The bottom plate of a small quadcopter clamps four 3 mm arms from below against a plate above, and is the floor of the nose. Positions are x from the centreline and y rearward from a line midway between the motors, in mm.

- M2 screws from below: nose posts (±12.75, −71), antenna holder (±5.5, −70.5), front arms (±24, −40.5) and (±11.5, −41.5), rear arms (±15.5, −5.5) and (±11, 0.5).
- A screw head 3.5 across and 1.3 high hangs from the arms' underside at (±3.5, −15), within this plate's level.
- Screws with 3.5 heads at (±10, −31.5) and (±10, −11.5), above the plate, must be reached from below.
- An antenna lead comes down at (5, −52).
- Air must reach the electronics between the arm roots, y −34 to −19.
- A bad landing presses about 220 N down beside a screw at (±11.5, −41.5).
- 300 a year, as light as possible.

The hardest load is local: an arm's inner end presses down beside a screw. On the ring under a 3.5 mm head, about 5.8 mm², 220 N gives 38 MPa, which 7075-T6 bears easily. The plate is routed from 1.5 mm sheet, since 300 flat pieces a year justify no die.

- The nose is 31.6 mm wide to take its posts. Behind the front arms the plate narrows to 27 mm, and lobes round the outer arm screws reach x = ±27.6 in front and ±19 behind.
- Twelve holes of 2.2 mm take the M2 screws.
- Six holes of 4 mm do two jobs. Two surround the heads at (±3.5, −15) with 0.25 mm to spare, and at 1.3 mm high these stay within the plate. Four let the other screws and their key through.
- A 20 × 18 mm window passes the antenna lead and saves mass. A second, 11 × 12 mm, lets air up between the roots. Both have 3 mm corners for the cutter.

CAD program (CadQuery, mm):

```python
"""Lower plate."""

import cadquery as cq

M2_CLEAR = 2.2
PLATE_T = 1.5
NOSE_POST = (12.75, -71.0)
FRONT_POST, REAR_POST = (11.5, -41.5), (11.0, 0.5)
FRONT_NUT, REAR_NUT = (24.0, -40.5), (15.5, -5.5)
INNER_NUT = (3.5, -15.0)  # the rear arm's third screw
HOLDER_SCREW = (5.5, -70.5)
STACK_Y, STACK_PITCH = -21.5, 20.0  # 20 x 20 flight stack
STACK_FRONT, STACK_REAR = (STACK_PITCH / 2, STACK_Y - STACK_PITCH / 2), (STACK_PITCH / 2, STACK_Y + STACK_PITCH / 2)
NOSE_Y = -74.2
NOSE_HALF = 15.8
ACCESS_D = 4.0  # round a screw's head, or for a screw and its key
ROOT_LOBES = [(27.6, -44.6, 3), (27.6, -37.4, 3), (17.5, -34, 8), (13.5, -27, 8), (13.5, -12, 4), (19, -8.6, 2.5), (19, -2.5, 2.5)]
LOWER_HALF = [(NOSE_HALF, NOSE_Y, 3), (NOSE_HALF, -46, 3), *ROOT_LOBES, (13.5, 4, 3)]
LOWER_WINDOWS = [(0, -57, 20, 18, 3), (0, -26.5, 11, 12, 3)]


def pairs(*points):
    """Each point of the left side, and its twin on the right."""
    return [(side * x, y) for x, y in points for side in (1, -1)]


def both_sides(half):
    return half + [(-x, y, r) for x, y, r in reversed(half)]


def outline(corners):
    """A plate from corners (x, y, radius)."""
    plate = cq.Workplane("XY").polyline([c[:2] for c in corners]).close().extrude(PLATE_T)
    for x, y, radius in corners:
        corner = cq.selectors.NearestToPointSelector((x, y, PLATE_T / 2))
        plate = plate.edges("|Z").edges(corner).fillet(radius)
    return plate


STACK_HOLES = pairs(STACK_FRONT, STACK_REAR)
half = LOWER_HALF
windows = LOWER_WINDOWS
holes = {M2_CLEAR: pairs(NOSE_POST, FRONT_POST, REAR_POST, FRONT_NUT, REAR_NUT, HOLDER_SCREW), ACCESS_D: STACK_HOLES + pairs(INNER_NUT)}

part = outline(both_sides(half))
for x, y, width, length, radius in windows:
    window = cq.Workplane("XY").rect(width, length).extrude(PLATE_T).edges("|Z").fillet(radius)
    part = part.cut(window.translate((x, y, 0)))
for d, points in holes.items():
    part = part.faces(">Z").workplane(origin=(0, 0, 0)).pushPoints(points).hole(d)

result = part
```
